This plate closes a robot's torso, 154 x 210 mm, and carries the head. The robot also hangs from it: 61 kg on two points, with three times that in a snatch, so 0.9 kN each.

From the waist axis, x forward (the torso spans -84 to 70) and y to the side:

- side plates: M4 threads at x -72, -50 and 61, y ±100;
- neck: four M4 threads at x -44 and 32, y ±66;
- antenna brackets: M4 threads at x 0, y ±80 and ±90;
- lifting studs: M8 at x 58, y ±79;
- satellite receiver on top: M3 lugs at x 8, y ±51;
- inertial unit below: M3 lugs at x -45, y ±20.

Three cables, from the head and the receiver, come down at x -71, between y -12 and 37, two of them ready-made, with USB plugs up to 13 mm wide. A rubber seal will fill their opening.

The snatch load sizes the plate. Each stud stands 21 mm inside its row of side screws: 900 N x 21 mm on a strip about 42 mm wide, as the front edge is only 12 mm from the stud, less the 8.4 mm hole, gives 94 MPa at 6 mm thickness. Plain 6061 plate bears that easily, and 6 mm also gives the M3 lugs enough thread without nuts.

The side screws are countersunk from above. Neck and brackets are screwed from below, so their holes are plain 4.5 mm and the threads stay in the parts on top.

One slot, 16 x 100 mm, lets the finished plugs through. Three close holes would mean fitting plugs inside the torso.

A pocket of 66 x 88 mm from below leaves a 2.5 mm skin and saves about 55 g high up on the robot. The bending crosses this part of the plate too, as the moment stays at 18.9 N m between the studs. So the pocket ends at x 40, and the 30 mm band of full thickness in front of it bears the moment alone at 105 MPa. A pocket to x 60 would save about 70 g, but with a band of only 10 mm the same strip, then band and skin, would see about 230 MPa, where 6061-T6 can yield from 240 MPa. A pull test has to prove the plate with its 30 mm band. The plate is milled and anodised.

The model, in CadQuery:

```python
"""Top plate."""

import cadquery as cq

CLEARANCE = {2: 2.4, 2.5: 2.9, 2.9: 3.4, 3: 3.4, 4: 4.5, 5: 5.5, 6: 6.6, 8: 9}
TORSO_BACK, TORSO_FRONT, TORSO_HALF, TORSO_TOP = -84, 70, 105, 460
SIDE_T = 9
TOP_T = 6
NECK_X = (-54, 42)
LIFTING_POINT = (58, 79)

DECK = TORSO_TOP - TOP_T
SIDE_MID, DECK_SLOT = TORSO_HALF - SIDE_T / 2, (-79, -63, -50, 50)
INERTIAL_X = -45
RECEIVER_X = 8


def panel(u0, u1, v0, v1, height):
    """A block standing on the underside of the deck."""
    return (
        cq.Workplane("XY", origin=((u0 + u1) / 2, (v0 + v1) / 2, DECK))
        .rect(u1 - u0, v1 - v0)
        .extrude(height)
    )


def both_sides(*points):
    return [(x, side * y) for side in (1, -1) for x, y in points]


deck_screws = both_sides(*[(x, SIDE_MID - 0.5) for x in (-72, -50, 61)])
antenna_bracket_screws = both_sides((0, 80), (0, 90))
neck_screws = both_sides(*[(sum(NECK_X) / 2 + x, 132 / 2) for x in (-76 / 2, 76 / 2)])
receiver_screws = both_sides((RECEIVER_X, 51))
inertial_screws = both_sides((INERTIAL_X, 20))

plate = (
    panel(TORSO_BACK, TORSO_FRONT, -TORSO_HALF, TORSO_HALF, TOP_T)
    .cut(panel(*DECK_SLOT, TOP_T).edges("|Z").fillet(6))
    # the band in front of it bears the lifting load
    .cut(panel(-26, 40, -44, 44, TOP_T - 2.5).edges("|Z").fillet(6))
)

result = (
    plate.faces(">Z")
    .workplane(origin=(0, 0, TORSO_TOP))
    .tag("top")
    .pushPoints(deck_screws)
    .cskHole(CLEARANCE[4], round(2.24 * 4, 1), 90)
    .workplaneFromTagged("top")
    .pushPoints(antenna_bracket_screws + neck_screws)
    .hole(CLEARANCE[4])
    .workplaneFromTagged("top")
    .pushPoints(both_sides(LIFTING_POINT))
    .hole(8.4)
    .workplaneFromTagged("top")
    .pushPoints(receiver_screws + inertial_screws)
    .hole(3)
)
```
